The front shell of a control housing weighs about 5 kg with its computer, pulls off forwards for service, and needs a right-hand side that carries half of that weight. Taking x from the middle, y rearward from the shell's front and z from the frame below, the front sheet is 1.5 mm thick and curves back over the top at z 414 with an outside radius of 26 mm; the fixed side wall begins at y 91, its outer face at x 134 up to z 49 and x 149 above, and M6 nuts wait at y 82, z 98 and 302, in a 3 mm lap that is welded inside the wall and reaches forward to y 71. Fifty are needed a year, for indoor use.

Since the cheek continues the fixed wall, it takes the same stepped section, folded from 1.5 mm DC01 like the sheet that it is welded to. It fits inside the front sheet: it starts at y 1.5, ends at z 412.5, and its upper front corner has a 24.5 mm radius to follow the inside of the curve. The weld then runs along one continuous edge.

It stops 1 mm short of the fixed wall and 1 mm above the frame, so that its edges scrape no paint there as the shell slides off. Its inside lies flat on the lap and rubs on it, where the marks stay hidden.

Two 6.6 mm holes take the M6 screws, 8 mm from the rear edge. At about 12 N each the load is slight.

The blank is laser cut, so the curved corner costs nothing extra, and its edges are brushed to a 0.3 mm break.

The part in build123d (millimetres):

```python
"""Right head cheek. x and z are the brief's; y = 0 lies 185 behind the shell's front."""

from build123d import *

UP = (0, 0, 1)
RIGHT = (1, 0, 0)
REAR = (0, 1, 0)
CLEAR = {3: 3.4, 4: 4.5, 5: 5.5, 6: 6.6, 8: 9, 10: 11, 12: 13.5}
SHEET = 1.5
BRUSHED = 0.3  # laser-cut edges that a hand meets are broken by this much
FRONT_Y = -185
HEAD_W = 298
HEAD_H = 414
SEAM_Y = -94
SEAM = 1
SKIRT_W = 268
SKIRT_H = 49
BROW_R = 26
SHELL_SCREW_Y, SHELL_SCREW_H = -103, (98, 302)


def seat(point, normal):
    """A place on a face: z along the normal, and y upward if the face is upright."""
    across = Vector(UP).cross(Vector(normal)) if abs(normal[2]) < 1 else Vector(RIGHT)
    return Plane(origin=point, x_dir=across, z_dir=normal).location


def seats(points, normal=UP, on=(Location(),)):
    return [base * seat(p, normal) for base in on for p in points]


def drill(points, normal, d, depth):
    """Holes into the face that has this normal."""
    with Locations(*seats(points, normal)):
        Cylinder(d / 2, depth, align=(Align.CENTER, Align.CENTER, Align.MAX), mode=Mode.SUBTRACT)


def outline(points):
    """A polygon; a third number rounds that corner."""
    with BuildSketch() as sketch:
        area = sum(a[0] * b[1] - b[0] * a[1] for a, b in zip(points, [*points[1:], points[0]]))
        Polygon(*[p[:2] for p in (points if area > 0 else points[::-1])], align=None)
        for p in points:
            if len(p) > 2:
                fillet(sketch.vertices().sort_by_distance((p[0], p[1], 0))[0], p[2])
    return sketch.sketch


def folded(path, t=SHEET):
    """The section of a bent sheet that lies left of the path. Inside radius t, or a corner's third number."""
    ways = [Vector(b[0] - a[0], b[1] - a[1]).normalized() for a, b in zip(path, path[1:])]
    near, far = [], []
    for p, before, after in zip(path, [ways[0], *ways], [*ways, ways[-1]]):
        step = Vector(-before.Y - after.Y, before.X + after.X) * (t / (1 + before.dot(after)))
        turn, r = before.cross(after).Z, p[2] if len(p) > 2 else t
        radii = [(), ()] if abs(turn) < 1e-6 else [(r + t,), (r,)] if turn > 0 else [(r,), (r + t,)]
        near.append((p[0], p[1], *radii[0]))
        far.append((p[0] + step.X, p[1] + step.Y, *radii[1]))
    return outline(near + far[::-1])


def along_x(section, span, mode=Mode.ADD):
    extrude(Plane.YZ.offset(span[0]) * section, span[1] - span[0], dir=RIGHT, mode=mode)


def along_y(section, span, mode=Mode.ADD):
    extrude(Plane.XZ.offset(-span[0]) * section, span[1] - span[0], dir=REAR, mode=mode)


def cut_edges(part, t=SHEET):
    """The square edges along both faces of a sheet, flat or folded."""
    sides = {}
    for face in part.faces():
        for edge in face.edges():
            sides.setdefault(edge, []).append(face.normal_at(edge @ 0.5))
    return [edge for edge, normals in sides.items() if normals[0].dot(normals[-1]) < 0.5 and abs(edge.length - t) > 0.01]


def break_edges(part, size, t=SHEET):
    """A size of 0 leaves the sheet as the laser cuts it."""
    if size:
        chamfer(cut_edges(part, t), size)


def head_wall():
    """A side's outer face, from the frame up to the roof: the skirt, the step and the wall."""
    return [(SKIRT_W / 2, 0), (SKIRT_W / 2, SKIRT_H), (HEAD_W / 2, SKIRT_H), (HEAD_W / 2, HEAD_H)]


edge = BRUSHED

front, rear, top = FRONT_Y + SHEET, SEAM_Y - SEAM, HEAD_H - SHEET
with BuildPart() as part:
    along_y(folded(head_wall()), (front, rear))
    along_x(outline([(front, SEAM), (rear, SEAM), (rear, top), (front, top, BROW_R - SHEET)]), (0, HEAD_W), Mode.INTERSECT)
    break_edges(part, edge)
    drill([(HEAD_W / 2, SHELL_SCREW_Y, h) for h in SHELL_SCREW_H], RIGHT, CLEAR[6], SHEET)

result = part.part
```
